The fastest idler in a hobby servo: it takes the motor's pinion and drives the second gear. It turns freely on a fixed steel pin of 1.2 mm. Heights are from the deck.

- A boss 3 mm across surrounds the pin up to 0.8 and carries the gear's thrust.
- Motor pinion: 7 teeth, module 0.3, shift +0.45, 6.15 mm away, from below the deck to 1.0. Reduction 34:7.
- Second gear's wheel: 40 teeth, module 0.25, shift -0.4, 6.4 mm away on the same side, from 1.8 to 3.45. Reduction 40:11.
- The third gear turns on the same pin, underside at 3.75, with a counterbore 1.9 across and 0.35 deep.

All teeth are 20°. Expect 13 mN m at stall and 2,600 rpm free, greased, in damp air. 200,000 a year.

Speed matters more than strength here. At 13 mN m the small pinion's teeth carry under 10 N, so unfilled acetal is enough. It runs well on steel and hardly swells in damp air.

The wheel has to lie low to meet the motor's pinion, yet the pin's boss stands 0.8 mm above the deck. I therefore hollow the hub into a cup 0.7 mm deep that sits over the boss. The wheel is 0.8 mm thick, and the 4.8 mm hub above it makes up for the material that the cup removes.

The upper pinion has 11 teeth, shifted by +0.5. That leaves 0.57 mm of rim round the 1.22 mm bore. It is 2.15 mm long, so it covers the second wheel's face even when the gears float.

The part is moulded in one piece, with a ring gate on the pinion's end so that no weld line runs along the bore. The gate's mark turns in the third gear's counterbore.

CAD program (FreeCAD, mm):

```python
"""First gear. Its origin lies in the wheel's underside, 0.15 above the deck.

MIDDLE_SEAT_TOP and GEAR_1_Z count from the underside of the servo's case, where the deck is at 17.8.
"""

import math
import FreeCAD as App
import Part
from FreeCAD import Vector

DRAFT, SHUT_OFF_DRAFT = 0.55, 3
LEAD_IN = 0.2
MESH_1 = (0.3, 7, 34, 0.45, -0.45, 20, 0.3)
MESH_2 = (0.25, 11, 40, 0.5, -0.4, 20, 0.35)
PINION_ADDENDUM, WHEEL_ADDENDUM = 0.85, 0.95  # in modules; short tips keep their land
BACKLASH = 0.05
PIN_PLAY = 0.02
GAP = 0.05
MIDDLE_PIN_D = 1.2
MIDDLE_SEAT_TOP = 18.6
PIN_BOSS_D = 3
GEAR_1_Z, GEAR_1_FACE, GEAR_1_HUB_D, GEAR_1_HUB_H, GEAR_1_H = 17.95, 0.8, 4.8, 1.4, 3.55


def polar(radius, degrees):
    return Vector(radius * math.cos(math.radians(degrees)), radius * math.sin(math.radians(degrees)), 0)


def top_edges(shape):
    top = shape.BoundBox.ZMax
    return [e for e in shape.Edges if abs(e.CenterOfMass.z - top) < 0.001]


def round_boss(x, d, z0, z1, edge_r, angle=DRAFT):
    """A drafted boss on the centre line, d at its root z0, rounded at its free end z1."""
    height = z1 - z0
    boss = Part.makeCone(d / 2, d / 2 - height * math.tan(math.radians(angle)), height, Vector(x, 0, z0))
    return boss.makeFillet(edge_r, top_edges(boss))


def bore(d, depth, lead_in=LEAD_IN):
    """The cutter for a hole that goes down from its origin, with a lead-in at the mouth."""
    down = Vector(0, 0, -1)
    cutter = Part.makeCylinder(d / 2, depth, Vector(0, 0, 0), down)
    return cutter.fuse(Part.makeCone(d / 2 + lead_in, d / 2, lead_in, Vector(0, 0, 0), down)).removeSplitter()


def teeth(z, module, count, shift, pressure_angle, addendum, dedendum, gap_at_left):
    """An involute outline whose roots are one arc, tangent to both flanks: a tooth points to +x, or a gap to -x."""
    alpha, pitch_r = math.radians(pressure_angle), module * count / 2
    base_r, tip_r, root_r = pitch_r * math.cos(alpha), pitch_r + module * (addendum + shift), pitch_r - module * (dedendum - shift)
    thickness = math.pi / 2 + 2 * shift * math.tan(alpha) - BACKLASH / module / 2

    def roll(r):
        return math.acos(base_r / max(r, base_r))

    def half_angle(r):
        return math.degrees(thickness / count + math.tan(alpha) - alpha - math.tan(roll(r)) + roll(r))

    def arc_floor(r):
        """How deep the arc reaches that leaves the flanks at radius r."""
        half_gap = math.pi / count - math.radians(half_angle(r))
        return r * math.cos(half_gap) - r * math.sin(half_gap) * math.tan(math.pi / 4 - (half_gap + roll(r)) / 2)

    foot_r = root_r
    while arc_floor(foot_r) < root_r:
        foot_r += 0.001
    start_r = base_r if foot_r < base_r - 0.02 else foot_r
    flank = [(r, half_angle(r)) for r in (start_r, 0.6 * start_r + 0.4 * tip_r, tip_r)]
    step, foot = 360 / count, half_angle(start_r)
    edges = []
    for k in range(count):
        at = k * step + (180 + step / 2 if gap_at_left else 0)
        for side in (-1, 1):
            edges.append(Part.Arc(*[polar(r, at + side * a) for r, a in flank]).toShape())
            if start_r > foot_r:
                edges.append(Part.LineSegment(polar(foot_r, at + side * foot), polar(start_r, at + side * foot)).toShape())
        edges.append(Part.Arc(polar(tip_r, at - flank[-1][1]), polar(tip_r, at), polar(tip_r, at + flank[-1][1])).toShape())
        edges.append(Part.Arc(polar(foot_r, at + foot), polar(root_r, at + step / 2), polar(foot_r, at + step - foot)).toShape())
    plan = Part.Face(Part.Wire(Part.sortEdges(edges)[0]))
    return plan.translated(Vector(0, 0, z))


def pinion_teeth(z, mesh, gap_at_left=False):
    module, count, _, shift, _, pressure_angle, root_play = mesh
    return teeth(z, module, count, shift, pressure_angle, PINION_ADDENDUM, WHEEL_ADDENDUM + root_play, gap_at_left)


def wheel_teeth(z, mesh, gap_at_left=False):
    module, _, count, _, shift, pressure_angle, root_play = mesh
    return teeth(z, module, count, shift, pressure_angle, WHEEL_ADDENDUM, PINION_ADDENDUM + root_play, gap_at_left)


hollow = MIDDLE_SEAT_TOP + GAP - GEAR_1_Z
gear = wheel_teeth(0, MESH_1, gap_at_left=True).extrude(Vector(0, 0, GEAR_1_FACE))
gear = gear.fuse(round_boss(0, GEAR_1_HUB_D, GEAR_1_FACE, GEAR_1_HUB_H, LEAD_IN))
gear = gear.fuse(pinion_teeth(GEAR_1_HUB_H, MESH_2, gap_at_left=True).extrude(Vector(0, 0, GEAR_1_H - GEAR_1_HUB_H)))
gear = gear.removeSplitter()
gear = gear.cut(round_boss(0, PIN_BOSS_D + 2 * LEAD_IN, 0, hollow, LEAD_IN, SHUT_OFF_DRAFT))
pin_hole = bore(MIDDLE_PIN_D + PIN_PLAY, GEAR_1_H - hollow)
pin_hole.Placement = App.Placement(Vector(0, 0, hollow), App.Rotation(Vector(1, 0, 0), 180))
gear = gear.cut(pin_hole)

result = gear.removeSplitter()
Part.show(result)
```
